Please draw the sheet for a servo motor's rotor core: 41 mm long, in two equal packs, running at up to 5000 rpm.

All sizes are from the shaft axis. The shaft's knurled seat is 22.06 across, with one groove 4.04 wide whose floor is 9.7 from the axis. It must take 7.17 N m without relying on the knurl. Each pack carries eight arc magnets, glued on at a radius of 17.03. They span 41.5° on a 45° pitch and need spacing while the glue cures. The stator has twelve teeth, so the two magnet rows must stand 7.5° apart to cut cogging. Both packs locate in the same groove, and we want one tool. The packs should reach assembly as solid blocks. A balancing ring lies against each end of the core, with eight 3 mm holes on a 29 circle, one of them in line with the groove.

20,000 motors a year.

Cores of 0.5 mm M400-50A take 82 sheets, or 1.64 million a year, so a progressive die pays. Four half-shears on a 29 circle, in line with the balancing rings' holes, press each sheet into the next. If every sheet had them, each pack would lock onto the one before it in the die. So the first of every 41 sheets has four 1.5 holes right through instead, from punches that the same die brings in on every 41st stroke. The holes take the next sheet's pegs, which are 0.25 high and end inside the 0.5 sheet, and whole packs leave the press singly. The program builds this sheet as `first_sheet`, and the other 40 as `result`.

The sheet is 34 across. Eight ribs, 0.8 wide and 0.6 high, stand in the gaps between magnets, which are about 1.04 wide.

The ribs are turned 3.75° from the tongue. Turning one pack over puts its ribs 3.75° the other way, so the rows lie 7.5° apart with a single tool.

The tongue is 4 wide and ends 9.9 from the axis, 0.2 short of the groove's floor. Its straight flank bears over about 0.7 mm: 7.17 N m at 10.5 mm is 683 N, over 0.7 × 41 mm, or 24 MPa. Small reliefs beside it clear the groove's edges. The bore is 22, a light press on the knurl.

CAD program (build123d, mm):

```python
"""Rotor lamination."""

import math
from build123d import *

SHEET = 0.5
DIMPLE_D = 1.5
DIMPLE_H = 0.25
DIMPLE_GRIP = 0.02
POLES, SKEW = 8, 7.5
CORE_OD, CORE_BORE, CORE_RIB_W, CORE_RIB_H = 34, 22, 0.8, 0.6
TONGUE_W = 4
TONGUE_AT = 9.9
RING_PCD = 29
ON_FLOOR = (Align.CENTER, Align.CENTER, Align.MIN)


def polar(radius, angle):
    return radius * math.cos(math.radians(angle)), radius * math.sin(math.radians(angle))


def four(diameter, angle):
    return [polar(diameter / 2, angle + 90 * k) for k in range(4)]


ROTOR_DIMPLES = four(RING_PCD, 45)


def rotor_blank():
    """The ribs stand half the skew off the tongue, so that a pack turned over lies the whole skew off the other."""
    with BuildSketch() as bore:
        Circle(CORE_BORE / 2)
        with Locations((TONGUE_AT, 0)):
            Rectangle(TONGUE_W, TONGUE_W, align=(Align.MIN, Align.CENTER), mode=Mode.SUBTRACT)
        with Locations(*[(math.sqrt(CORE_BORE ** 2 - TONGUE_W ** 2) / 2, side * (TONGUE_W + SHEET + 0.3) / 2) for side in (-1, 1)]):  # reliefs for the groove's edges
            SlotOverall(1.2, SHEET + 0.3)
        fillet(bore.vertices().filter_by_position(Axis.X, TONGUE_AT - 0.01, TONGUE_AT + 0.01), 0.25)
    with BuildSketch() as flat:
        Circle(CORE_OD / 2)
        with PolarLocations(CORE_OD / 2, POLES, SKEW / 2):  # ribs that space the magnets
            Rectangle(2 * CORE_RIB_H, CORE_RIB_W)
        fillet(flat.vertices().filter_by(lambda v: Vector(v).length > CORE_OD / 2 + 0.1), 0.25)
        add(bore.sketch, mode=Mode.SUBTRACT)
    return flat.sketch


flat = rotor_blank()
places = ROTOR_DIMPLES

with BuildPart() as sheet:
    extrude(flat, amount=SHEET, dir=(0, 0, 1))
    with Locations(*[(x, y, SHEET) for x, y in places]):
        Cylinder((DIMPLE_D + DIMPLE_GRIP) / 2, DIMPLE_H, align=ON_FLOOR)
    with Locations(*places):
        Cylinder(DIMPLE_D / 2, DIMPLE_H, align=ON_FLOOR, mode=Mode.SUBTRACT)

with BuildPart() as first_sheet:  # the first of every 41: its holes take the next sheet's pegs, and it has none to lock onto the pack before it
    extrude(flat, amount=SHEET, dir=(0, 0, 1))
    with Locations(*places):
        Hole(DIMPLE_D / 2)

result = sheet.part  # the other 40 of each pack
```
